At the tail of a motor shaft a nut clamps the resolver's rotor. Between the two we need a piece that spreads the nut's force and gives it sound thread to work on.

Take the rotor's rear face as zero. Its bore is 15, with a 0.3 chamfer. The shaft's 15 mm seat stops 0.5 short of that face. There the M12 x 1 end begins, with a run-out groove that reaches to 1.5 past zero. The shaft ends at 11.5. Behind your piece come a serrated washer, 13 x 18 x 1, and a nut 6 high. The nut must be fully on the thread. The stack turns at 3000 rpm and the piece carries clamping force only, no torque. It sits in a dry, closed space. We build 10,000 motors a year.

The piece has to bridge a 15 mm bore that an 18 mm washer would barely cover, and move the nut off the run-out groove. A plain ring does both.

It is 22 outside, so it rests on the rotor across nearly 3 mm all round, where the washer alone would have about 1. The bore is 12.1, which slides over the M12 thread and keeps the ring close to centre. At 3 mm thick it covers the groove, and with the washer the nut starts at 4 and ends at 10, leaving 1.5 of the shaft standing out.

Brass C360 turns quickly from bar and needs no coating in a dry space. All edges have a 0.3 chamfer, so either face can go first.

The model, in CadQuery:

```python
"""Resolver spacer."""

import cadquery as cq

SPACER = 22
SPACER_T = 3
TAIL_THREAD = 12

result = (
    cq.Workplane("XY")
    .circle(SPACER / 2)
    .circle((TAIL_THREAD + 0.1) / 2)
    .extrude(SPACER_T)
    .faces("<Z or >Z")
    .edges()
    .chamfer(0.3)
)
```
